This piece surrounds the propeller of a small underwater thruster, carries the motor and bolts to the vehicle. We need 5,000 a year. Datum: shaft axis, with z = 0 at the inlet and z rising toward the outlet.

- Propeller: 60 mm across, blades between z = 8 and 24; hub 32.6 mm across at its widest and 32.1 mm at its end at z = 30, with a boss and screw heads within 11 mm of the axis to z = 32.8. It slides in from the inlet.
- Motor mount: four blocks at 90°, 6.4 mm wide, reaching radius 33.5 mm and z = 12, also from the inlet. Each has a radial 1.7 mm pilot hole at z = 6.
- Tail cone behind the hub: 17.8 mm spigot, and a central boss that seats at z = 45 with a 1.9 mm pilot.
- Vehicle: plate 40 mm from the axis, four M3 screws on a 15 mm square centred at z = 23.
- Load: 40 N along the axis, both ways, and 0.64 N m about it.
- Fresh and sea water; thrust is wanted both ways.

Vanes, hub and foot in one piece at 5,000 a year mean injection moulding. Polycarbonate hardly swells, so the tip gap holds. The bore is 61.8 mm at the blades, 0.9 mm clear of the tips, and flares at both ends for thrust either way.

Four vanes, 3.6 mm thick, carry a hub ring from z = 31, 1 mm behind the propeller. They stand midway between the mount's blocks. Bore, vanes and ring taper both ways from z = 34, so the two mould halves can part there.

Pockets open to the inlet take the blocks with 0.1 mm play a side, and countersunk holes at z = 6 take 2 mm screws.

The 40 N load at 40 mm is 1.6 N m, or 53 N on each of two foot screws across 15 mm. The 0.64 N m about the axis adds 21 N to one of them, 75 N in all. Threads in plastic would wear with refitting, so the foot has stepped holes for heat-set M3 inserts. It is cored out between their bosses to avoid thick lumps.

CAD program (build123d, mm):

```python
"""Duct."""

import math
from build123d import *

DRAFT = 1.0
SLOPE = math.tan(math.radians(DRAFT))
LEAD_IN = 0.4
DUCT_LENGTH = 44
RIM_R = 34.75
RIM_LIP, RIM_EDGE = 1.25, 0.2
THROAT_R, THROAT_Z = 30.7, 34
FLARE_RADIUS = 19
BORE_R, BORE_Z = 30.9, 19
WAIST_R, WAIST_Z = 35, 21
INLET_R, INLET_LIP = 36.5, 1.5
BELL_ANGLE = 16.5
ARMS = 4
VANE_ANGLE = 45
VANE_THICK, VANE_CREST = 3.6, 1.2
VANE_NOSE = 2.6
VANE_ROOT_X, VANE_ROOT_TOP = 14.2, 38.5
VANE_TIP_X, VANE_TIP_TOP = 34.2, 43.4
TAB_X, TAB_WIDE, TAB_LOW, TAB_TOP = 30.1, 6.5, 30, 37.5
HUB_R = 16
RING_LOW, RING_TOP, RING_TOP_R = 31, 47, 11
RING_WALL = 2
DECK_LOW, DECK_TOP, DECK_R = 43, 45, 11.2
SOCKET_R = 9
DRAIN_D, DRAIN_X = 2.5, 5.2
FOOT_X, FOOT_WIDE, FOOT_CORNER, FOOT_EDGE = 40, 23, 1.5, 0.4
FOOT_ROOT_X = 32.5
FOOT_LONG, FOOT_Z = 24, 23
FOOT_HOLES, FOOT_WALL, FOOT_POCKET = 15, 2, 7
INSERT_D, INSERT_LONG, INSERT_HOLE = 4, 4, 6
BLOCK_LOW_X = 31.9
BLOCK_WIDE = 6.4
BLOCK_OUT = 33.5
BLOCK_Z = 7
BLOCK_TOP = 12
BLOCK_PLAY = 0.1
TAP_CLEAR = 2.6
CSK_CLEAR = 2.4
CSK_HEAD_D = 4
CSK_X = 36.1
CSK_Z = 6


def polar(radius, angle):
    return radius * math.cos(math.radians(angle)), radius * math.sin(math.radians(angle))


INSERT_PLACES = [(y * FOOT_HOLES / 2, FOOT_Z + z * FOOT_HOLES / 2) for y in (-1, 1) for z in (-1, 1)]
ARM_ANGLES = [k * 360 / ARMS for k in range(ARMS)]
UP = (Align.CENTER, Align.CENTER, Align.MIN)
DOWN = (Align.CENTER, Align.CENTER, Align.MAX)


def corners(sketch, *points):
    """The vertices of a sketch that lie nearest to these points."""
    return [sketch.vertices().sort_by_distance((x, y, 0))[0] for x, y in points]


def duct_pocket():
    """The pocket that takes one block of the motor mount; it opens toward the inlet."""
    grow = BLOCK_Z * SLOPE + BLOCK_PLAY
    with BuildPart() as pocket:
        with BuildSketch():
            with Locations((BLOCK_OUT + grow, 0)):
                Rectangle(BLOCK_WIDE, BLOCK_WIDE + 2 * grow, align=(Align.MAX, Align.CENTER))
        extrude(amount=BLOCK_TOP, taper=DRAFT)
    return pocket.part


def outlet_vane():
    """One vane, with the pad at its outer end, in the bore."""
    with BuildPart() as vane:
        for x, top in ((VANE_ROOT_X, VANE_ROOT_TOP), (VANE_TIP_X, VANE_TIP_TOP)):
            with BuildSketch(Plane.YZ.offset(x)):
                with BuildLine():
                    side, low = VANE_THICK / 2, THROAT_Z - VANE_NOSE * 4 / 3
                    flank = Line((side, THROAT_Z), (VANE_CREST, top - VANE_CREST))
                    TangentArc(flank @ 1, (-VANE_CREST, top - VANE_CREST), tangent=flank % 1)
                    Line((-VANE_CREST, top - VANE_CREST), (-side, THROAT_Z))
                    Bezier((-side, THROAT_Z), (-side * 0.95, low), (side * 0.95, low), (side, THROAT_Z))
                make_face()
        loft(ruled=True)
        with BuildSketch(Plane.XY.offset(THROAT_Z)) as tab:
            with Locations((TAB_X, 0)):
                Rectangle(RIM_R - TAB_X - RIM_LIP, TAB_WIDE, align=(Align.MIN, Align.CENTER))
        extrude(tab.sketch, TAB_TOP - THROAT_Z, taper=DRAFT)
        extrude(tab.sketch, TAB_LOW - THROAT_Z, taper=DRAFT)
    return vane.part


def mounting_foot():
    """The foot, cored out between its four bosses."""
    with BuildPart() as foot:
        with BuildSketch(Plane.YZ.offset(FOOT_X)):
            with Locations((0, FOOT_Z)):
                RectangleRounded(FOOT_WIDE, FOOT_LONG, FOOT_CORNER)
        extrude(amount=FOOT_ROOT_X - FOOT_X, taper=-DRAFT)
        fillet(foot.faces().sort_by(Axis.X)[-1].edges(), FOOT_EDGE)
        with BuildSketch(Plane.YZ.offset(FOOT_X)) as cross:
            with Locations((0, FOOT_Z)):
                Rectangle(FOOT_WIDE - 2 * FOOT_WALL, FOOT_POCKET)
                Rectangle(FOOT_POCKET, FOOT_LONG - 2 * FOOT_WALL)
            fillet(cross.vertices(), FOOT_CORNER)
        extrude(amount=FOOT_ROOT_X - FOOT_X - 1, taper=DRAFT, mode=Mode.SUBTRACT)
    return foot.part


vane, foot, pocket = outlet_vane(), mounting_foot(), duct_pocket()
with BuildPart() as duct:
    # Nozzle wall
    with BuildSketch(Plane.XZ) as wall:
        with BuildLine():
            lip_x, lip_z = polar(INLET_LIP, 180 + BELL_ANGLE)
            bell = (INLET_R - INLET_LIP + lip_x, INLET_LIP + lip_z)
            rim_in, rim_out = (RIM_R - RIM_LIP, DUCT_LENGTH), (RIM_R, DUCT_LENGTH)
            bore = Line((THROAT_R, THROAT_Z), (BORE_R, BORE_Z))
            TangentArc(bore @ 1, bell, tangent=bore % 1)
            ThreePointArc(bell, (INLET_R - INLET_LIP, 0), (INLET_R, INLET_LIP))
            skin = Line((WAIST_R, WAIST_Z), rim_out)
            swell = ((INLET_R + WAIST_R) / 2, (INLET_LIP + WAIST_Z) / 2)
            TangentArc((INLET_R, INLET_LIP), swell, tangent=skin % 0)
            TangentArc(skin @ 0, swell, tangent=-(skin % 0))
            Line(rim_out, rim_in)
            RadiusArc(bore @ 0, rim_in, FLARE_RADIUS)
        make_face()
        chamfer(corners(wall, rim_in, rim_out), RIM_EDGE)
    revolve(axis=Axis.Z)
    # Hub ring, with a deck and a socket for the tail cone
    with BuildSketch(Plane.XZ) as ring:
        with BuildLine():
            shy = (THROAT_Z - RING_LOW) * SLOPE
            room = Line((HUB_R - RING_WALL + shy, RING_LOW), (HUB_R - RING_WALL, THROAT_Z))
            TangentArc(room @ 1, (DECK_R, DECK_LOW), tangent=room % 1)
            Polyline((DECK_R, DECK_LOW), (TAP_CLEAR / 2, DECK_LOW), (TAP_CLEAR / 2, DECK_TOP), (SOCKET_R, DECK_TOP),
                     (SOCKET_R + (RING_TOP - DECK_TOP) * SLOPE, RING_TOP), (RING_TOP_R, RING_TOP))
            TangentArc((HUB_R, THROAT_Z), (RING_TOP_R, RING_TOP), tangent=(-SLOPE, 1))
            Polyline((HUB_R, THROAT_Z), (HUB_R - shy, RING_LOW), room @ 0)
        make_face()
        fillet(corners(ring, (DECK_R, DECK_LOW)), RING_WALL / 2)
    revolve(axis=Axis.Z)
    with Locations((DRAIN_X, 0, DECK_LOW), (-DRAIN_X, 0, DECK_LOW)):
        Cylinder(DRAIN_D / 2, DECK_TOP - DECK_LOW, align=UP, mode=Mode.SUBTRACT)
    with PolarLocations(0, ARMS, VANE_ANGLE):
        add(vane)
    # Foot, with stepped holes for its heat-set inserts
    add(foot)
    with Locations(*[Pos(FOOT_X, y, z) * Rot(0, 90, 0) for y, z in INSERT_PLACES]):
        Cylinder(INSERT_D / 2, INSERT_LONG, align=DOWN, mode=Mode.SUBTRACT)
        Cylinder(INSERT_D / 2 - LEAD_IN, INSERT_HOLE, align=DOWN, mode=Mode.SUBTRACT)
    # Pockets and countersunk holes for the motor mount
    with PolarLocations(0, ARMS):
        add(pocket, mode=Mode.SUBTRACT)
    with Locations(*[Rot(0, 0, angle) * Pos(CSK_X, 0, CSK_Z) * Rot(0, 90, 0) for angle in ARM_ANGLES]):
        CounterSinkHole(CSK_CLEAR / 2, CSK_HEAD_D / 2, CSK_X - BLOCK_LOW_X, 90)

result = duct.part
```
